Join a centrifuge motor's shaft to a rotor that users take off by hand. Heights are from the bench. The 5 mm shaft leaves the motor's face at 58.4 and ends at 68.4 with a 0.8 mm chamfer; it has a closed flat, 0.5 mm deep and 4 mm long, centred at 64. The rotor's bush has an inner cone of 25 degrees per side, 14.5 mm across at its lower end at 73, and a 6.6 mm bore above it. An M6 nut seats on the bush at 83.1 and has 6.5 mm of thread. A fixed collar leaves a 21 mm hole round the hub, which must keep 3 mm clear for sway. The drive turns at 12,000 rpm with 0.03 N m; the nut may be tightened to 2 N m. Make 4,000 a year.

Bore and taper must share one axis, since any offset becomes imbalance at 12,000 rpm. That makes this a turned part, in free-cutting brass, 15 mm across to keep the 3 mm gap in the collar.

The 5 mm bore ends 8.9 mm up, so the hub sits on the shaft's end and its height needs no setting. That leaves 1 mm above the motor. The last 0.6 mm of the bore is 4.8 mm wide, where the reamer stops short. One M3 set screw at height 64 enters the closed flat, so the hub can't lift off with the rotor.

The taper runs from 72.5 to 78.5. Above it a 4.6 mm relief lets the thread run out, then the M6 stud rises to 90.6, 1 mm past the nut's thread. At 2 N m the clamp is about 1,670 N, or 100 MPa of tension in the relief, the weakest section.

The model, in OpenSCAD:

```openscad
// Hub.

$fn = 96;

WALL = 2.5;
BASE_Z = 14;
FLOOR_Z = BASE_Z + WALL;
ROTOR_BOSS_Z = 83;
NUT_Z = ROTOR_BOSS_Z + 0.1;
NUT_THREAD = 6.5;
SHEET_T = 1.9;
BALLAST_T = 3.04;
MOUNT_H = 10;
MOTOR_H = 27;
SHAFT_D = 5;
SHAFT_L = 10;
MOTOR_PLATE_Z = FLOOR_Z + BALLAST_T + MOUNT_H;
MOTOR_Z = MOTOR_PLATE_Z + SHEET_T;

// the taper alone centres and drives the rotor, and is steep enough to let go
HUB_D = 15;
HUB_Z = 59.5;
SEAT_Z = 72.5;
SEAT_H = 6;
SEAT_ANGLE = 25;
HUB_BORE = MOTOR_Z + MOTOR_H + SHAFT_L - HUB_Z;  // the hub sits on the shaft's end
SEAT_TAPER = tan(SEAT_ANGLE);
SEAT_TOP_R = HUB_D / 2 - SEAT_H * SEAT_TAPER;

// M6, right hand: running anticlockwise tightens the nut
STUD_D = 6;
STUD_Z = NUT_Z + NUT_THREAD + 1;
RELIEF_D = 4.6;
RELIEF_L = 2;
SET_SCREW_Z = 64;
REAM_SHORT = 0.6;

r = HUB_D / 2;
bore = SHAFT_D / 2;
shoulder = SEAT_Z + SEAT_H;
floor = HUB_Z + HUB_BORE;

// A solid about z from corners [r, z].
module turned(corners) {
    rotate_extrude() polygon(corners);
}

module hub() {
    difference() {
        turned([
            [bore + 0.3, HUB_Z],
            [r - 0.5, HUB_Z],
            [r, HUB_Z + 0.5],
            [r, SEAT_Z],
            [SEAT_TOP_R, shoulder],
            [RELIEF_D / 2, shoulder],
            [RELIEF_D / 2, shoulder + RELIEF_L],
            [STUD_D / 2, shoulder + RELIEF_L],
            [STUD_D / 2, STUD_Z - 0.7],
            [STUD_D / 2 - 0.7, STUD_Z],
            [0, STUD_Z],
            [0, floor],
            [bore - 0.1, floor],
            [bore - 0.1, floor - REAM_SHORT],
            [bore, floor - REAM_SHORT],
            [bore, HUB_Z + 0.3]
        ]);
        translate([0, 0, SET_SCREW_Z])
            rotate([0, 90, 0])
                cylinder(r = 1.5, h = HUB_D);
    }
}

hub();
```
